We need a cross frame for the tail of a survey aircraft that also supports the fin. x is from the centreline and z from the belly datum.

Inside the skin the tail cone is an oval there, about 72 mm wide, from z 59 to 113. The fin above it is about 22 mm wide inside at z 130 and 15 mm at z 214. A servo's frame is bonded to the rear face inside the fin, from z 149 to 207. Three lengthwise plates, 3 mm thick, end in this frame with tabs from z 76 to 88: at x 8 to 11 on both sides and at x 13 to 16 on the left. A 4 mm pushrod tube passes at x -1.5, z 71 and moves a millimetre or two. Servo leads pass near z 100. The fin's side load is about 16 N at z 230. Sixty aircraft a year.

One piece does both jobs: a disc that fills the tail cone, running up as a spar inside the fin. A separate spar would need a joint just where the fin bends most. I laser-cut it from 3 mm birch plywood, with its outline taken from the skin less a glue line.

The spar stops at z 214, 7 mm above the servo's frame, so that frame is backed over its full height. The fin's 16 N acts about 115 mm above the root: 1.8 N m. On a section 22 mm wide and 3 mm thick that is 8 MPa, even if this frame carries it alone.

The disc stays solid apart from its openings. Three slots take the plates' tabs with 0.1 mm of play each side. A window of 12 x 11 mm clears the pushrod's tube, and one of 28 x 12 mm passes the leads.

CAD program (FreeCAD, mm):

```python
"""Front fin frame. A frame of the tail cone that runs on as a spar of the fin.

The solid lies flat: x to the left, y up from the belly datum, its rear face on z = 0 and its front face on z = 3.
In the tables and functions y runs aft from the nose and z up from the belly datum."""

import math
import FreeCAD as App
import Part
from FreeCAD import Vector

WALL = 1.0
EDGE = 1.0  # half the thickness of every trailing edge
BOND = 0.16  # glue line between a skin and what it lies on
DRAFT = 0.026  # lean of a half shell's wall at its parting
PLY = 3
PLAY = 0.1  # each side of a tab in its slot
HULL = [  # y, half width, belly, back, fullness
    (0, 3, 66, 72, 2), (2, 6.5, 63, 75, 2), (6, 11, 59, 79, 2), (16, 18, 52, 86, 2), (45, 39, 36, 104, 2.05), (90, 64, 19, 126, 2.15),
    (160, 84, 7, 147, 2.3), (260, 98, 1, 159, 2.5), (413, 107, 0, 165, 2.5), (580, 106, 3, 166, 2.5), (740, 96, 10, 157, 2.5),
    (900, 78, 22, 143, 2.5), (1000, 65, 34, 132, 2.5), (1110, 51, 50, 121, 2.5), (1200, 34, 59, 113, 2.5), (1272, 14, 62, 105, 2.5)]
FIN = [  # z, leading edge, trailing edge, half thickness
    (98, 930, 1256, 26), (110, 950, 1284, 21), (122, 975, 1312, 15.5), (135, 1008, 1327, 12), (148, 1052, 1336, 10.5), (171, 1099, 1343, 9.5),
    (200, 1135, 1348, 9), (226, 1159, 1351, 8.5), (268, 1191, 1354, 7.5), (313, 1214, 1357, 6.5), (335, 1227, 1358, 5.5), (346, 1241, 1358, 4), (351, 1258, 1355, 2.4)]
RUDDER_BAY = (1214.5, 178, 8.7)  # y, z, and the cover's face from the middle of the fin
FIN_FRAME_Y = (1183, 1243)
SERVO_PLATE_X, STERN_PLATE_X, TAIL_TAB = 13, 8, (76, 88)
SIDES = (1, -1)  # left, right


def row_at(rows, s):
    """The row at s, on smooth curves through the rows that never overshoot them."""
    rates = [[(v - u) / (b[0] - a[0]) for u, v in zip(a, b)] for a, b in zip(rows, rows[1:])]
    slopes = [rates[0], *([2 * p * q / (p + q) if p * q > 0 else 0 for p, q in zip(a, b)] for a, b in zip(rates, rates[1:])), rates[-1]]
    k = max(0, min(len(rows) - 2, sum(r[0] <= s for r in rows) - 1))
    h = rows[k + 1][0] - rows[k][0]
    t = (s - rows[k][0]) / h
    return [(1 + 2 * t) * (1 - t) ** 2 * a + t * (1 - t) ** 2 * h * p + t * t * (3 - 2 * t) * b + t * t * (t - 1) * h * q
            for a, b, p, q in zip(rows[k], rows[k + 1], slopes[k], slopes[k + 1])]


def spline(points, tangents=None):
    """A cubic spline with a knot at each point, one unit apart; tangents are the full derivatives at its ends."""
    p, n = [Vector(*q) for q in points], len(points) - 1
    curve = Part.BSplineCurve()
    if tangents is None:
        curve.interpolate(Points=p, Parameters=[float(i) for i in range(n + 1)])
        return curve.toShape()
    # derivatives at the points, from equal curvature on both sides of each
    c, m = [0.0], [tangents[0]]
    for i in range(1, n):
        c.append(1 / (4 - c[-1]))
        m.append(((p[i + 1] - p[i - 1]) * 3 - m[-1]) * c[-1])
    m.append(tangents[1])
    for i in range(n - 1, 0, -1):
        m[i] = m[i] - m[i + 1] * c[i]
    inner = [p[i] * 2 - p[i + 1] + (m[i] * 2 + m[i + 1]) * (1 / 3) for i in range(1, n)]
    poles = [p[0], p[0] + m[0] * (1 / 3), *inner, p[n] - m[n] * (1 / 3), p[n]]
    curve.buildFromPolesMultsKnots(poles, [4] + [1] * (n - 1) + [4], [float(i) for i in range(n + 1)], False, 3)
    return curve.toShape()


def rect(u0, u1, v0, v1, r=0, play=0):
    """A cutter through the ply."""
    (u0, u1), (v0, v1) = sorted((u0, u1)), sorted((v0, v1))
    box = Part.makeBox(u1 - u0 + 2 * play, v1 - v0 + 2 * play, PLY, Vector(u0 - play, v0 - play, 0))
    return box.makeFillet(r, [e for e in box.Edges if e.BoundBox.ZLength > PLY / 2]) if r else box


def girth(rows, y, wall=0.0):
    """Half width, bottom, top and fullness at y, inside a wall."""
    (_, w, z0, z1, n), a, b = row_at(rows, y), row_at(rows, y - 0.5), row_at(rows, y + 0.5)
    slant = [math.hypot(1, q - p) for p, q in zip(a, b)]
    return w - wall * slant[1], z0 + wall * slant[2], z1 - wall * slant[3], n


def oval(w, z0, z1, n):
    """A fuselage section, both halves leaning in from their parting."""
    h, edges = (z1 - z0) / 2, []
    lean = min(DRAFT * w, 0.2 * h)
    for side in SIDES:
        spots = []
        for k in range(13):
            c, s = math.sin(k * math.pi / 12), math.cos(k * math.pi / 12)
            r = (abs(c) ** n + abs(s) ** n) ** (1 / n)
            spots.append((c / r, s / r))
        size = w * math.pi / 12 / math.hypot(w, lean)
        ways = [Vector(way * side * w, -lean, 0) * size for way in (1, -1)]
        edges.append(spline([(side * w * c, z0 + h + (h - lean * c) * s, 0) for c, s in spots], ways))
    return Part.Wire(edges)


def naca(u):
    return 10 * (0.2969 * math.sqrt(u) - 0.126 * u - 0.3516 * u * u + 0.2843 * u ** 3 - 0.1036 * u ** 4)


def full(u):
    """The fin's section, which is fuller aft than the wing's."""
    return naca(u) if u < 0.3 else 1 - ((u - 0.3) / 0.7) ** 2.2


def foil(chord, thick, wall=0.0):
    """One side of the fin's section as (distance, height), inside a wall."""
    high = lambda u: thick * full(u) + EDGE * math.sqrt(u)
    points = [(wall, 0)]
    for k in range(1, 19):
        u = (1 - math.cos(k * math.pi / 36)) * (1 - 1.5 * (wall > 0) / chord)
        slope = math.atan2(high(u) - high(u - 1e-4), chord * 1e-4)
        points.append((max(chord * u + wall * math.sin(slope), wall + 0.8 * chord * u), max(high(u) - wall * math.cos(slope), 0.3 - max(wall - WALL, 0))))
    return points


def fin_points(z, wall=0.0):
    """One side of the fin at z, as (y, half thickness)."""
    (_, y0, y1, thick), a, b = row_at(FIN, z), row_at(FIN, z - 0.5), row_at(FIN, z + 0.5)
    y0, y1 = y0 + wall * (math.hypot(1, b[1] - a[1]) - 1), y1 - wall * (math.hypot(1, b[2] - a[2]) - 1)
    return [(y0 + s, h) for s, h in foil(y1 - y0, thick, wall)]


def fin_x(y, z, wall=0.0):
    return row_at(fin_points(z, wall), y)[1]


def ring(y, thick=PLY):
    """The room inside the skin for a frame that begins at y, as (x, z)."""
    a, b = (girth(HULL, v, WALL + BOND) for v in (y, y + thick))
    return Part.Face(oval(min(a[0], b[0]), max(a[1], b[1]), min(a[2], b[2]), min(a[3], b[3])))


def slots(us, vs, sides=SIDES):
    """Slots for tabs that span us, on both sides of the middle, and vs."""
    return [rect(side * us[0], side * us[1], *vs, play=PLAY) for side in sides]


def span(a, thick):
    return a, a + thick


def fin_strip(y, thick, z0, z1):
    """The room inside the fin for an upright spar, as (x, z)."""
    edge = [(min(fin_x(v, z, WALL + BOND) for v in (y, y + thick)), z, 0) for z in (z0 + (z1 - z0) * k / 14 for k in range(15))]
    back = [(-x, z, 0) for x, z, _ in edge[::-1]]
    top = Part.LineSegment(Vector(*edge[-1]), Vector(*back[0])).toShape()
    bottom = Part.LineSegment(Vector(*back[-1]), Vector(*edge[0])).toShape()
    return Part.Face(Part.Wire([spline(edge), top, spline(back), bottom]))


y = FIN_FRAME_Y[0]
up = Vector(0, 0, PLY)
frame = ring(y).extrude(up).fuse(fin_strip(y, PLY, 104, RUDDER_BAY[1] + 36).extrude(up)).removeSplitter()
openings = [
    rect(-6, 6, 66, 77, 1.5),
    *slots(span(STERN_PLATE_X, PLY), TAIL_TAB),
    *slots(span(SERVO_PLATE_X, PLY), TAIL_TAB, (1,)),
    rect(-14, 14, 94, 106, 4)]
for opening in openings:
    frame = frame.cut(opening)

result = frame.removeSplitter()
Part.show(result)
```
